- Links a crank at a robot's shoulder to its forearm, 1,000 mm above, and tilts it. One per robot, 50 a year.
- Datum: the arm's middle plane (x across) and the crank's eye (y along this part).
- Three bought rod ends with M12 male threads, ball centres at (52.5, 0), (-115, 1000) and (115, 1000). Their shanks end 54 mm from the ball and carry 6 mm lock nuts.
- The forearm, 118 mm wide, passes between the upper eyes. At its steepest it reaches about 120 mm below them.
- The upper arm comes within 50 mm of the eyes' plane.
- The crank's flat side is at x = 63. When the forearm dips, the crank swings past this part's lower end, up to 57 mm above the eye.
- The robot's covers leave a slot from x = 5 to 85. This part sinks into it, up to about 260 mm above the lower eye.
- Force: 2.8 kN, push or pull. The upper eye at +115 takes 2.0 kN of it.
- It moves in the open, in overspray, where people may touch it.

With one eye below and two above, the natural shape is a flat fork. It is laser-cut from 20 mm 6061 plate and has no welds that could warp it. Both faces are chamfered by 0.3 mm for the hand, which the program doesn't draw, then painted.

Thickness comes from the threads: an M12 hole in the plate's edge leaves 4 mm on each side. Pushing is the other test. Apart from the narrow lower end, about 44 mm of width carries the load, so buckling out of the plane starts near π² x 69,000 x 29,300 / 1,000² = 20 kN, seven times the load.

The plate starts 34 mm from each ball, which gives 20 mm of thread. The lower end is only 20 mm wide, which clears the crank by 0.5 mm; there 2.8 kN on 287 mm² is 10 MPa.

Two legs spread from the stem to the prongs, with cross bars between and two windows. The prongs are 208 mm apart inside, and the gap goes 355 mm down, well clear of the forearm.

CAD program (OpenSCAD, mm):

```openscad
// Fork rod. Its x lies across the robot, its y along the rod.

$fn = 96;

ARM_Y = -45;
UPPER = 1000;
PITCH = 1.75;  // M12
CRANK_Y = 18;
PRONG_Y = 115;
PRONG_W = 22;
ROD_T = 20;
ROD_END = 34;
BALL_W = 16;
WASHER_T = 2.5;
STEM_Y = CRANK_Y - WASHER_T - BALL_W / 2 - ARM_Y;

ROD_EYES = [[STEM_Y, 0, -1], [-PRONG_Y, UPPER, 1], [PRONG_Y, UPPER, 1]];

wide = PRONG_Y + PRONG_W / 2;
gap = PRONG_Y - PRONG_W / 2;
top = UPPER - ROD_END;
fork = 280;
bar = 620;

eps = 0.01;
arc_steps = 32;

// A hole that goes down from the origin.
module hole(d, depth) {
    translate([0, 0, -depth]) cylinder(d = d, h = depth + eps);
}

// Blind thread, with the core hole three pitches deeper.
module tap(m, pitch, depth) {
    hole(m, depth);
    hole(m - pitch, depth + 3 * pitch);
}

function xy(c) = [c[0], c[1]];
function unit(v) = v / norm(v);

// Points of the arc that rounds corner p between its neighbours a and b.
function corner_arc(a, p, b, r) =
    let (u = unit(a - p),
         v = unit(b - p),
         half_angle = acos(u * v) / 2,
         inward = unit(u + v),
         centre = p + inward * r / sin(half_angle),
         middle = atan2(-inward[1], -inward[0]),
         sweep = sign(cross(-u, v)) * (180 - 2 * half_angle))
    [for (k = [0 : arc_steps])
        let (t = middle + sweep * (k / arc_steps - 0.5))
        centre + r * [cos(t), sin(t)]];

// A polygon of [x, y] or [x, y, corner radius].
module outline(corners) {
    n = len(corners);
    polygon([
        for (i = [0 : n - 1])
            let (c = corners[i])
            each len(c) > 2
                ? corner_arc(xy(corners[(i + n - 1) % n]), xy(c), xy(corners[(i + 1) % n]), c[2])
                : [c]
    ]);
}

function stem(side) = STEM_Y + side * PRONG_W;

function flank(side, y) =
    stem(side) + (side * wide - stem(side)) * (y - fork) / (bar - fork) - side * PRONG_W;

function half(side) = [
    [STEM_Y + side * ROD_T / 2, ROD_END],
    [STEM_Y + side * ROD_T / 2, 60, 30],
    [stem(side), 100, 60],
    [stem(side), fork, 120],
    [side * wide, bar, 100],
    [side * wide, top],
    [side * gap, top],
    [side * gap, 645, 15]
];

function reversed(list) = [for (i = [len(list) - 1 : -1 : 0]) list[i]];

module window(low, high, r) {
    outline([
        [flank(-1, low), low, 12],
        [flank(1, low), low, 12],
        [flank(1, high), high, r],
        [flank(-1, high), high, r]
    ]);
}

module plate() {
    difference() {
        linear_extrude(ROD_T)
            difference() {
                outline(concat(half(1), reversed(half(-1))));
                window(335, 445, 26);
                window(475, 615, 12);
            }
        for (eye = ROD_EYES)
            translate([eye[0], eye[1] - eye[2] * ROD_END, ROD_T / 2])
                rotate([-90 * eye[2], 0, 0])
                    tap(12, PITCH, 25);
    }
}

plate();
```
